A small air engine's cylinder plugs into the neck of its tank, and pressure pushes the two apart with up to 13.5 N. This part keeps them together. Datum: the joint face on the neck's axis; x toward the cylinder, z up, in mm.

- Neck: 11.6 across, ahead of x = 0.
- Cylinder's flange: 11.6 across, x = 0 to 1.9 at its rim and to 2.0 at the stem. Behind it is a stem 6.4 across, and the cylinder's wall starts at x = 5.3.
- Neck and flange each carry a key on top, 4 wide and up to z = 8, together from x = -2.6 to 1.9. The keys must stay in line.
- Tank: two posts, tops at z = -4.9, with 2.6 pegs 2.8 high at x = 1.9, y = ±8.6.

A child fits it from above after the cylinder is in place, without tools. Indoors, with traces of silicone oil. 60,000 a year.

It goes on from above, so it is a saddle. Its pocket covers neck and flange with 0.12 mm all round. Behind the flange stands a 2.5 mm wall with an opening 6.7 mm wide, which passes the stem but not the flange.

The 13.5 N goes through this wall into two side tabs and so to the tank's pegs, which see 13.5 / (2 × 5.3) = 1.3 MPa in shear. ABS is ample. The tabs' holes have 0.14 mm of play.

The pull acts above the pegs and tries to lift the saddle's front. A barb on each leg therefore stands in 0.5 mm and clicks under the neck's widest part. A window 4.4 mm wide on top holds both keys in line. The part is injection moulded, with the core filling the saddle and one slide forming the space above the barbs. Three ribs run over its back.

The model, in CadQuery:

```python
"""Engine collar. The brief's datum lies at X = 106.7, Z = 50.5 here, and the axes point the same way."""

import math
import cadquery as cq

SLIP = 0.14  # play of a peg that only locates
DRAFT = 0.6  # on core pins, ribs and bores
LAND = 2.8  # height of the tank's pegs


def rise(run, angle):
    return run * math.tan(math.radians(angle))


VALVE_W, NECK_D, NECK_END = 50.5, 11.6, 106.7
COLLAR_PEG, COLLAR_FOOT, COLLAR_FRONT, COLLAR_BARB_END, COLLAR_RIBS = (108.6, 8.6), 45.6, 102.7, 105.3, 0.95


def arch(radius, u0, u1):
    """A saddle over the neck's axis, with draft on its legs and ends."""
    foot, spread = COLLAR_FOOT - 1, rise(VALVE_W - COLLAR_FOOT + 1, 1)
    ends = (
        cq.Workplane("XY", origin=((u0 + u1) / 2, 0, foot))
        .rect(u1 - u0, 40)
        .extrude(VALVE_W + 10 - foot, taper=DRAFT)
    )
    return (
        cq.Workplane("YZ", origin=(u0, 0, 0))
        .moveTo(radius, VALVE_W)
        .lineTo(radius + spread, foot)
        .lineTo(-radius - spread, foot)
        .lineTo(-radius, VALVE_W)
        .threePointArc((0, VALVE_W + radius), (radius, VALVE_W))
        .close()
        .extrude(u1 - u0)
        .intersect(ends)
    )


inner, front, back, (u, y) = NECK_D / 2 + 0.12, COLLAR_FRONT, 111.4, COLLAR_PEG

collar = arch(inner + 1.2, front, back).union(arch(inner + 1.5, front, back - 3 * COLLAR_RIBS))
for k in range(3):
    collar = collar.union(arch(inner + 1.5, back - 0.65 - COLLAR_RIBS * k, back - COLLAR_RIBS * k))

outline = (
    cq.Sketch()
    .polygon([(u - 2.8, 5), (back + 0.1, 5), (back + 0.1, y + 2.7), (u - 2.8, y + 2.7), (u - 2.8, 5)])
    .vertices(">Y")
    .fillet(2.6)
)
tab = (
    cq.Workplane("XY", origin=(0, 0, COLLAR_FOOT))
    .placeSketch(outline)
    .extrude(VALVE_W - 0.2 - COLLAR_FOOT, taper=1)
)
collar = collar.union(tab).union(tab.mirror("XZ"))
collar = collar.intersect(
    cq.Workplane("XY", origin=(u, 0, COLLAR_FOOT)).box(40, 40, 40, centered=(True, True, False))
)

collar = collar.cut(arch(inner, front - 1, NECK_END + 2.15)).cut(arch(3.35, front, back + 1))
collar = collar.cut(
    cq.Workplane("XY", origin=(NECK_END - 0.35, 0, VALVE_W)).rect(4.9, 4.4).extrude(10, taper=DRAFT)
)
collar = collar.cut(
    cq.Workplane("XY", origin=(0, 0, COLLAR_FOOT - 1))
    .pushPoints([(u, -y), (u, y)])
    .circle((2.6 + SLIP) / 2)
    .extrude(LAND + 1.1)
)

barb = (
    cq.Workplane("YZ", origin=(front + 0.3, 0, 0))
    .polyline([
        (5.4, VALVE_W - 2.5),
        (inner + 0.3, VALVE_W - 0.2),
        (inner + 0.3, COLLAR_FOOT + 0.2),
        (5.4, VALVE_W - 3),
    ])
    .close()
    .extrude(COLLAR_BARB_END - front - 0.3)
)
collar = collar.union(barb).union(barb.mirror("XZ"))  # clicks under the neck

result = collar
```
